Leads pass from a motor housing up into its terminal box through an opening. The joint round that opening must keep out water to IP67, including splashed coolant.

With the rear edge of the box's foot as datum:
- the opening runs from 4 to 23 mm forward and is 31 mm wide, with 4 mm corner radii;
- the flat sealing bed runs from 0 to 26.8 mm and is 40 mm wide, centred on the opening;
- metal stops at both sides of the bed hold the two faces 0.8 mm apart when the screws are tight;
- the screws lie outside the bed.

The seal must stay in place on the housing while the box is lowered over the wires. It gets warm from the motor. 20,000 a year.

Both faces are flat and metal stops fix the gap, so a flat sheet is enough; a moulded seal would need its own tool and a groove. NBR withstands coolant and oil.

The sheet is 1 mm thick. In the 0.8 mm gap it is squeezed by 20%, and the stops prevent overtightening.

The outline is 26.5 × 39 mm, which leaves 0.5 mm at each side for the rubber to spread before it meets the stops. Its opening follows the 19 × 31 mm hole. The sealing rim is 4 mm wide at the rear and sides and 3.5 mm at the front, with no screw holes through it.

A steel-rule die cuts the shape from self-adhesive sheet. The adhesive holds it on the housing during assembly.

CAD program (CadQuery, mm):

```python
"""Box gasket.

x points forward, and x = 0 lies 21.5 mm forward of the rear edge of the box's foot.
y = 0 is the middle of the opening's width; z points up from the housing.
"""

import cadquery as cq

GASKET = 1
FOOT_REAR = -21.5
FOOT_FRONT = 5
FOOT_CORNER = 1.5
GASKET_WIDE = 39
WELL_REAR = -17.5
WELL_FRONT = 1.5
WELL_WIDE = 31
WELL_CORNER = 4


def rounded_block(rear, front, wide, corner):
    return (
        cq.Workplane("XY")
        .center((rear + front) / 2, 0)
        .rect(front - rear, wide)
        .extrude(GASKET)
        .edges("|Z")
        .fillet(corner)
    )


well = rounded_block(WELL_REAR, WELL_FRONT, WELL_WIDE, WELL_CORNER)
gasket = rounded_block(FOOT_REAR, FOOT_FRONT, GASKET_WIDE, FOOT_CORNER).cut(well)

result = gasket
```
